- Small lid over an opening in the body above a mower's right drive wheel. It comes off by hand, without tools.
- Datum: middle plane and rear axle; x negative to the right, y positive to the rear.
- The body is of grey ASA, 3.5 mm thick, with a recess 1.5 deep. The recess lies 0.4 mm outside the corners (-178, -30), (-235, -20), (-235, 59), (-178, 61), which are rounded by 4, 8, 8 and 8 mm.
- Opening in the recess: 38 x 56 mm, centred on (-207, 17).
- Two slots through the recess floor at y = 28, each 9.5 long and 3.1 wide; their outer edges are at x = -235.35 and -177.65.
- A finger-nail notch is in the body, at the outer edge.
- The face continues the body's styling surface.
- Sun, rain, hedges brushing past.
- 30,000 a year.

The hatch has to look like part of the body, so it is moulded in ASA and fills the recess: 1.5 mm thick, flush, with a 0.4 mm gap round it.

It comes off by hand, so it has no screws. Two hooks, 8 mm wide, go through the slots and catch under the body's wall. They face outward at opposite edges, and each barb reaches 0.45 mm past its slot's edge.

With so small a catch, a hatch that slid sideways could free one barb. So each leg has a shoulder 0.3 mm thick just above its barb, which leaves only 0.05 mm to the slot's edge. The hatch stays centred, and both barbs keep at least 0.4 mm as drawn. Mouldings scatter more than that gap: with a hatch 0.1 mm short and a body 0.1 mm long over the 58 mm between the hooks, one barb may keep only 0.2 mm. So the shoulders start thin, and the tool is cut to fit them to moulded bodies.

The legs are short, because the wall under the recess is only 2 mm. The thin plate therefore has to bow a little as the hooks go in or out, and the snap force needs a trial with moulded parts.

The part in build123d (millimetres):

```python
"""Hatch right. It is drawn as the left one, at positive x, and mirrored at the end. z is up from the ground; the rear axle lies at z = 140."""

import math
from bisect import bisect
from functools import cache
from itertools import accumulate
from build123d import *

CUT = Mode.SUBTRACT
SIDES = (1, -1)  # left, right
DRAFT = 1  # degrees, on deeper mouldings; the hatch's low walls have none
WALL = 3.5
INLAY = 1.5  # the hatch lies so deep in the wall
HATCH = [(178, -30, 4), (235, -20, 8), (235, 59, 8), (178, 61, 8)]
HATCH_HOOK_Y = 28
HATCH_SHOULDER = (0.3, 1.5)  # thickness and height, over each barb: it centres the hatch, so that both barbs stay caught
SKIN = (
    ((0, 101, 253), (0, 142, 253), (0, 171, 254), (0, 181, 257), (0, 191, 257), (0, 201, 254), (0, 208, 249), (0, 214, 242), (0, 220, 235),
     (0, 226, 227), (0, 232, 217), (0, 236, 205), (0, 239, 190), (0, 240, 166), (0, 242, 131), (0, 244, 80), (0, 246, 30)),  # tail, in the middle plane
    ((0, 99, 253), (15, 142, 253), (29, 172, 254), (32, 182, 258), (35, 191, 258), (37, 200, 255), (40, 207, 250), (43, 213, 243), (46, 219, 236),
     (49, 225, 228), (52, 231, 218), (54, 235, 206), (56, 238, 191), (58, 239, 166), (59, 241, 131), (60, 243, 80), (61, 245, 30)),
    ((0, 96, 253), (29, 137, 253), (56, 169, 254), (63, 178, 261), (71, 185, 262), (81, 191, 259), (91, 197, 254), (98, 203, 248), (105, 209, 241),
     (111, 215, 232), (116, 221, 221), (120, 226, 208), (123, 230, 191), (125, 232, 167), (126, 234, 131), (127, 236, 80), (128, 238, 30)),
    ((0, 92, 253), (37, 124, 253), (69, 150, 254), (78, 158, 267), (87, 163, 269), (101, 168, 265), (115, 172, 260), (129, 177, 256), (143, 185, 251),
     (153, 191, 242), (160, 196, 229), (165, 200, 212), (169, 205, 193), (172, 207, 167), (173, 209, 131), (175, 211, 80), (177, 213, 30)),  # rear corner
    ((0, 86, 253), (41, 106, 253), (74, 123, 254), (82, 127, 276), (93, 129, 279), (109, 131, 272), (123, 134, 268), (140, 137, 267), (166, 144, 275),
     (181, 149, 276), (196, 152, 265), (200, 155, 244), (203, 158, 202), (204, 159, 172), (206, 160, 131), (208, 161, 80), (210, 162, 30)),
    ((0, 76, 253), (41, 86, 253), (72, 93, 254), (80, 94, 285), (91, 95, 288), (107, 96, 281), (123, 97, 273), (142, 99, 272), (170, 102, 296),
     (184, 104, 299), (224, 105, 293), (228, 106, 268), (230, 107, 222), (231, 107, 171), (233, 107, 131), (235, 108, 80), (237, 109, 30)),
    ((0, 56, 254), (39, 58, 254), (68, 58, 255), (75, 58, 291), (88, 58, 293), (105, 58, 289), (120, 58, 277), (140, 58, 273), (171, 60, 308),
     (184, 61, 311), (239, 60, 307), (243, 61, 278), (245, 61, 231), (247, 61, 171), (249, 61, 131), (251, 61, 80), (253, 61, 30)),  # wheel arch, rear of the hatch
    ((0, 15, 256), (35, 15, 256), (63, 15, 257), (70, 15, 296), (85, 15, 297), (102, 15, 293), (119, 15, 279), (140, 15, 273), (172, 17, 309),
     (185, 17, 311), (241, 16, 308), (244, 16, 278), (246, 16, 231), (248, 16, 171), (250, 16, 131), (252, 16, 80), (254, 16, 30)),
    ((0, -13, 258), (31, -13, 258), (57, -12, 259), (66, -14, 299), (82, -15, 299), (99, -15, 295), (118, -17, 279), (140, -18, 272), (174, -22, 308),
     (188, -23, 310), (241, -24, 308), (244, -24, 278), (246, -24, 231), (248, -24, 171), (250, -24, 131), (252, -24, 80), (254, -24, 30)),
    ((0, -29, 261), (27, -29, 261), (50, -27, 263), (63, -35, 301), (80, -38, 300), (97, -40, 294), (117, -43, 278), (141, -48, 271), (178, -53, 303),
     (193, -54, 306), (240, -56, 305), (243, -56, 277), (245, -56, 231), (247, -56, 171), (249, -57, 131), (251, -57, 80), (253, -57, 30)),  # wheel arch, front of the hatch
    ((0, -43, 303), (25, -43, 303), (47, -45, 303), (61, -54, 302), (78, -62, 301), (95, -67, 293), (116, -73, 276), (141, -80, 270), (182, -85, 285),
     (196, -87, 287), (229, -89, 286), (233, -89, 262), (235, -89, 222), (237, -90, 166), (245, -93, 127), (250, -93, 80), (254, -93, 30)),
    ((0, -70, 303), (24, -72, 303), (45, -78, 302), (60, -85, 301), (76, -92, 300), (93, -99, 291), (115, -107, 274), (140, -114, 268), (176, -117, 261),
     (191, -119, 259), (209, -121, 254), (212, -121, 234), (214, -121, 205), (217, -122, 150), (244, -125, 125), (251, -125, 80), (258, -125, 30)),
    ((0, -105, 302), (23, -106, 302), (43, -110, 301), (58, -115, 300), (74, -122, 298), (90, -128, 290), (114, -133, 273), (136, -138, 264), (161, -146, 241),
     (175, -149, 229), (187, -153, 218), (190, -154, 201), (192, -154, 186), (195, -155, 135), (245, -158, 126), (254, -158, 82), (265, -157, 30)),  # front of the arch
    ((0, -130, 301), (22, -132, 301), (41, -136, 300), (56, -143, 299), (71, -149, 297), (85, -155, 289), (108, -161, 270), (130, -165, 250), (150, -173, 227),
     (165, -178, 211), (178, -181, 198), (188, -182, 189), (193, -182, 176), (197, -182, 131), (249, -185, 124), (257, -186, 82), (270, -187, 30)),
    ((0, -151, 300), (21, -155, 300), (39, -161, 299), (54, -169, 298), (68, -176, 296), (81, -182, 288), (103, -189, 266), (125, -194, 245), (147, -197, 224),
     (166, -200, 207), (181, -203, 195), (194, -203, 188), (199, -203, 175), (203, -203, 129), (252, -208, 123), (260, -210, 82), (272, -212, 30)),  # waist
    ((0, -166, 299), (20, -173, 299), (37, -183, 298), (51, -193, 297), (65, -202, 295), (76, -209, 286), (99, -214, 262), (122, -215, 242), (151, -219, 234),
     (183, -223, 216), (204, -225, 198), (221, -225, 188), (226, -225, 175), (230, -227, 127), (256, -232, 121), (263, -234, 82), (273, -236, 30)),
    ((0, -175, 298), (19, -187, 298), (35, -201, 297), (48, -215, 296), (61, -226, 294), (72, -233, 285), (94, -238, 259), (116, -241, 243), (161, -245, 238),
     (202, -252, 222), (231, -254, 202), (246, -254, 189), (250, -254, 175), (253, -256, 131), (260, -258, 117), (265, -260, 82), (273, -262, 30)),  # shoulder
    ((0, -181, 298), (17, -196, 298), (32, -214, 296), (44, -233, 294), (56, -246, 293), (66, -254, 284), (88, -266, 259), (110, -276, 243), (161, -288, 236),
     (207, -296, 221), (239, -300, 203), (254, -302, 186), (258, -302, 172), (261, -303, 143), (264, -304, 119), (268, -305, 82), (274, -307, 30)),
    ((0, -185, 298), (14, -202, 298), (27, -224, 295), (39, -245, 293), (50, -259, 292), (60, -271, 283), (81, -293, 260), (103, -315, 243), (150, -334, 234),
     (201, -348, 216), (235, -357, 197), (249, -361, 181), (254, -363, 168), (257, -364, 149), (263, -365, 131), (268, -367, 82), (274, -369, 30)),
    ((0, -188, 298), (11, -206, 298), (22, -230, 294), (31, -252, 292), (42, -267, 291), (54, -280, 283), (70, -309, 260), (90, -337, 242), (132, -369, 231),
     (181, -395, 212), (215, -411, 190), (229, -417, 175), (236, -422, 165), (238, -423, 149), (246, -429, 134), (250, -433, 83), (254, -437, 30)),  # front corner
    ((0, -190, 298), (8, -209, 298), (16, -234, 294), (22, -256, 291), (30, -270, 290), (41, -284, 282), (52, -316, 259), (68, -347, 242), (101, -391, 228),
     (136, -427, 207), (161, -447, 185), (170, -455, 170), (175, -461, 161), (176, -463, 147), (182, -473, 132), (185, -480, 82), (188, -485, 30)),
    ((0, -192, 298), (4, -211, 298), (8, -236, 294), (11, -258, 291), (16, -272, 290), (22, -286, 281), (28, -320, 257), (37, -351, 242), (55, -403, 227),
     (72, -447, 205), (84, -474, 182), (89, -486, 167), (91, -491, 156), (92, -494, 137), (95, -504, 121), (97, -509, 82), (98, -513, 30)),
    ((0, -194, 298), (0, -213, 298), (0, -237, 294), (0, -259, 291), (0, -273, 290), (0, -287, 281), (0, -321, 257), (0, -352, 242), (0, -406, 227),
     (0, -451, 205), (0, -484, 182), (0, -496, 167), (0, -500, 152), (0, -503, 124), (0, -511, 108), (0, -513, 78), (0, -516, 30)),  # nose, in the middle plane
)
SKIN_CREASES = ((2, 0, 9), (3, 0, 10), (4, 5, 22), (6, 0, 12), (7, 0, 12), (8, 4, 12), (9, 4, 12), (10, 3, 12), (13, 11, 22), (14, 11, 22))
SKIN_FOLDS = ((9, 0, 2), (10, 0, 2), (6, 8, 12), (9, 8, 12), (12, 6, 8), (14, 8, 13), (15, 8, 9))


def outline(points, grow=0.0):
    """A closed wire through corners (a, b) or (a, b, radius), grown outward."""
    corners, arcs = [Vector(p[0], p[1]) for p in points], []
    turn = math.copysign(1, sum(a.cross(b).Z for a, b in zip(corners, corners[1:] + corners[:1])))
    for k, (p, given) in enumerate(zip(corners, points)):
        a, b = (p - corners[k - 1]).normalized(), (corners[(k + 1) % len(corners)] - p).normalized()
        out, bend = Vector(a.Y + b.Y, -a.X - b.X).normalized() * turn, math.atan2(a.cross(b).Z, a.dot(b)) * turn
        p += out * (grow / math.cos(bend / 2))
        if len(given) > 2 and given[2]:
            r = math.copysign(max(given[2] + grow * math.copysign(1, bend), 0.2), bend)
            arcs.append([p - a * r * math.tan(bend / 2), p - out * r * (1 / math.cos(bend / 2) - 1), p + b * r * math.tan(bend / 2)])
        else:
            arcs.append([p])
    edges = []
    for this, following in zip(arcs, arcs[1:] + arcs[:1]):
        edges += [Edge.make_three_point_arc(*this)] if len(this) > 1 else []
        edges.append(Edge.make_line(this[-1], following[0]))
    return Wire(edges)


def lean(height, draft=DRAFT):
    return abs(height) * math.tan(math.radians(draft))


def prism(points, start, end, draft=0, grow=0.0, on=Plane.XY):
    """The outline, as it is at start, carried to end and narrowing by the draft."""
    first = on.offset(start) * outline(points, grow)
    if not draft:
        return Solid.extrude(Face(first), on.z_dir * (end - start))
    return Solid.make_loft([first, on.offset(end) * outline(points, grow - lean(end - start, draft))], ruled=True)


def lengthwise(points, front, rear, grow=0.0, draft=0):
    """A front view (x, z) carried from front to rear."""
    return prism(points, -front, -rear, draft, grow, Plane.XZ)


def oblong(x, y, width, length, r=0):
    return [(x + a * width / 2, y + b * length / 2, r) for a, b in ((-1, -1), (1, -1), (1, 1), (-1, 1))]


def height(solid, x, y):
    """The top of a solid over a point of the floor."""
    return max(p.Z for p, _ in solid.find_intersection_points(Axis((x, y, 0), (0, 0, 1))))


def flipped(p):
    return Vector(-p.X, p.Y, p.Z)


def halved(line, crisp):
    """One round of corner cutting; the points named in crisp stay and make a crease. The first and last point only give the end directions."""
    out = [(line[0] + line[1]) / 2]
    for k, (a, b, c) in enumerate(zip(line, line[1:], line[2:])):
        out += [b if k in crisp else (a + b * 6 + c) / 8, (b + c) / 2]
    return out


def blended(line, t):
    """Point and direction at t on the smooth curve that a line of points spans."""
    k = min(int(t), len(line) - 4)
    (a, b, c, d), f = line[k:k + 4], t - k
    point = (a * (1 - f) ** 3 + b * (4 - 6 * f * f + 3 * f ** 3) + c * (1 + 3 * f + 3 * f * f - 3 * f ** 3) + d * f ** 3) / 6
    return point, (b - a) * (1 - f) ** 2 + (c - b) * (1 + 2 * f - 2 * f * f) + (d - c) * f * f


@cache
def faired(cage, creases, folds, count):
    """Evenly spaced sections, as points with their normals, of the smooth face that a cage spans. Each row of the cage starts on the middle plane."""
    rows = [[Vector(p) for p in row] for row in cage]
    fan = rows[0][-1].X == 0
    rows = [halved([flipped(r[1]), *r, r[-1] * 2 - r[-2]], {j for j, a, b in creases if a <= i <= b}) for i, r in enumerate(rows)]
    beyond = lambda a, b: flipped(b) if fan and abs(b.X) > 1e-6 else a * 2 - b
    lines = [halved([beyond(c[0], c[1]), *c, beyond(c[-1], c[-2])], {i for i, a, b in folds if 2 * a <= abs(j - 1) <= 2 * b}) for j, c in enumerate(zip(*rows))]
    rows = [[blended(line, t)[0] for line in lines] for t in range(len(lines[0]) - 2)]
    run = [0, *accumulate(sum((p - q).length for p, q in zip(a, b)) for a, b in zip(rows, rows[1:]))]
    sections = []
    for s in (run[-1] * k / (count - 1) for k in range(count)):
        k = min(bisect(run, s), len(run) - 1) - 1
        points, ways = zip(*(blended(line, k + (s - run[k]) / (run[k + 1] - run[k])) for line in lines))
        spots = [(*blended(points, t), blended(ways, t)[0]) for t in range(len(lines) - 2)]
        normals = [Vector((n := way.cross(across)).X * (p.X > 1e-6), n.Y, n.Z) for p, across, way in spots]
        normals[0] = normals[0] if normals[0].length > 1e-3 else normals[1]
        normals[-1] = Vector(normals[-1].X, normals[-1].Y, 0 if fan else normals[-1].Z)
        sections.append([(p, n.normalized()) for (p, _, _), n in zip(spots, normals)])
    return sections


def curve(points, square=False):
    """A spline at even steps; square: it leaves the middle plane at a right angle."""
    start = Vector(points[1].X, 0, 0) if square else points[1] - points[0]
    return Wire([Edge.make_spline(points, [start, points[-1] - points[-2]], parameters=list(range(len(points))), scale=False)])


@cache
def skin(depth=0.0):
    """The left half of the body as one solid, depth under its outer face."""
    sections = [[p - n * depth for p, n in s] for s in faired(SKIN, SKIN_CREASES, SKIN_FOLDS, 64)]
    face = Shell.make_loft([curve(s, s[1].X > 1e-6) for s in sections]).face()
    *middle, rim = face.edges().sort_by(lambda e: e.position_at(0.5).X)
    chord = Edge.make_line(rim.position_at(0), rim.position_at(1))
    return Solid(Shell([face, Face(Wire([*middle, chord])), Face(Wire([rim, chord]))])).fix()


def moulding(outer, room, windows, rim):
    with BuildPart() as piece:
        add(outer, clean=False)
        for tool in (rim, *windows, room):
            add(tool, mode=CUT, clean=False)
    return piece.part


def all_but(space):
    with BuildPart() as rest:
        add(prism(oblong(160, -140, 560, 860), 10, 345))
        add(space, mode=CUT)
    return rest.part


def hatch_hooks():
    """For each hook of a hatch: its side, the hatch's edge over it, and the height of its barb's top, 0.1 under the body's wall."""
    return [(s, x, min(height(skin(WALL), x + s * dx, HATCH_HOOK_Y + dy) for dx in (0, 1) for dy in (-4, 4)) - 0.1) for s, x in zip(SIDES, (HATCH[1][0], HATCH[0][0]))]


@cache
def hatch_forms():
    leg = [(-1.2, 9), (0.8, 9), (0.8, -0.6), (0, -3), (-1, -3)]  # short and stiff, with a barb that reaches under the body
    thick, high = HATCH_SHOULDER
    over_barb = [(0, high + thick), (thick, high), (thick, 0), (1, 0), (1, 45), (0, 45)]
    at_hooks = lambda points: [lengthwise([(x + s * a, z + b) for a, b in points], HATCH_HOOK_Y - 4, HATCH_HOOK_Y + 4) for s, x, z in hatch_hooks()]
    with BuildPart() as room:
        add(skin(INLAY), clean=False)
        add(at_hooks(leg), mode=CUT, clean=False)
    return skin(), room.part, at_hooks(over_barb), all_but(prism(HATCH, 280, 350).fuse(*(prism(oblong(x + s / 2, HATCH_HOOK_Y, 1, 8), 280, 350) for s, x, _ in hatch_hooks())))


@cache
def make_hatch_left():
    return moulding(*hatch_forms())


result = mirror(make_hatch_left(), Plane.YZ)
```
